- Closes the centre hole in each end of a liquid hydrogen vessel and joins the vessel to the tube that carries it inside a vacuum jacket.
- Datum: outside of the dome's flat crown, z outward.
- Dome: titanium grade 2, 0.6 mm thick, 16 mm hole, flat out to 36 mm diameter.
- Carrying tube: laminate, 20 mm outside, needs 6 mm of overlap.
- Inside the vessel, a titanium tube (16 mm outside, 0.6 mm wall, 296 mm long) ends at z = −6. It is fixed at one end of the vessel and must be free to slide at the other.
- Pressure: 0.7 MPa from inside to vacuum. No seal may rely on glue or rubber.
- Load: 12 N across the axis, at 20 K.
- 50 a year.

Hydrogen must meet nothing but metal, so the boss is solid across its middle and is welded to the dome. That calls for the dome's own metal, titanium grade 2, turned from bar.

A flange 34 mm wide and 1.8 mm thick lies on the flat crown and spreads the load over the thin sheet. A 15.9 mm step below it centres the boss in the hole. The weld runs round the flange's rim. Gas reaches it through the gap in the hole, so the pressure pushes on the whole 34 mm circle with 0.7 × 908 = 636 N. Shared by 107 mm of rim, that is 6 N/mm, or 10 MPa of shear in the 0.6 mm sheet. But it pulls square to the flat sheet and bends it: each millimetre of lever beyond the rim adds 6 × 6 / 0.6² = 100 MPa, and 3 mm would pass the 275 MPa at which grade 2 yields when warm. How soon the dome's curve takes over the pull is still open. Before the boss is made, the dome must be calculated with the boss welded on, and a welded end must then pass a pressure test; if the bending is too high, the dome needs a thicker crown.

Outward stands a blind socket, 20.1 mm in bore and 6 mm deep, with a wall of about 2 mm. The laminate tube is glued in here, on the vacuum side, where the glue carries load but seals nothing.

Inward, a 14.7 mm spigot reaches 8 mm into the inner tube, whose bore is 14.8 mm. The tube can be welded to it at one end. At the other it must slide. A vessel that cools before the tube shortens by about 0.0015 × 296 = 0.44 mm, and if the 15.9 mm step ran down to the tube's end at z = −6, that would jam the tube between the two bosses. So the step ends at z = −5, which leaves 1 mm; the spigot ends at z = −14. One shape then serves both ends.

The model, in CadQuery:

```python
"""Support boss."""

import cadquery as cq

VESSEL_DOME = (18, 32, 36, 16)
SUPPORT_D = 20
SUPPORT_LAP = 6
BOSS_D = 34
BOSS_T = 1.8
STAY_D = 16
STAY_WALL = 0.6
STAY_GAP = 6
STAY_PLAY = 1  # between step and inner tube: a vessel that cools first shortens by 0.44
SOCKET_R, SEAT_R = 12, SUPPORT_D / 2 + 0.05
STAY_SPIGOT_R = STAY_D / 2 - STAY_WALL - 0.05

boss = (
    cq.Workplane("XY")
    .circle(BOSS_D / 2).extrude(BOSS_T)
    .faces(">Z").workplane().circle(SOCKET_R).circle(SEAT_R).extrude(SUPPORT_LAP)
    .faces("<Z").workplane().circle(VESSEL_DOME[3] / 2 - 0.05).extrude(STAY_GAP - STAY_PLAY)
    .faces("<Z").workplane().circle(STAY_SPIGOT_R).extrude(STAY_PLAY + 8)
    .faces("<Z").edges().chamfer(0.5)
    .faces(">Z").edges(cq.selectors.RadiusNthSelector(0)).chamfer(0.5)
    .faces(">Z").edges(cq.selectors.RadiusNthSelector(-1)).chamfer(0.3)
)

result = boss
```
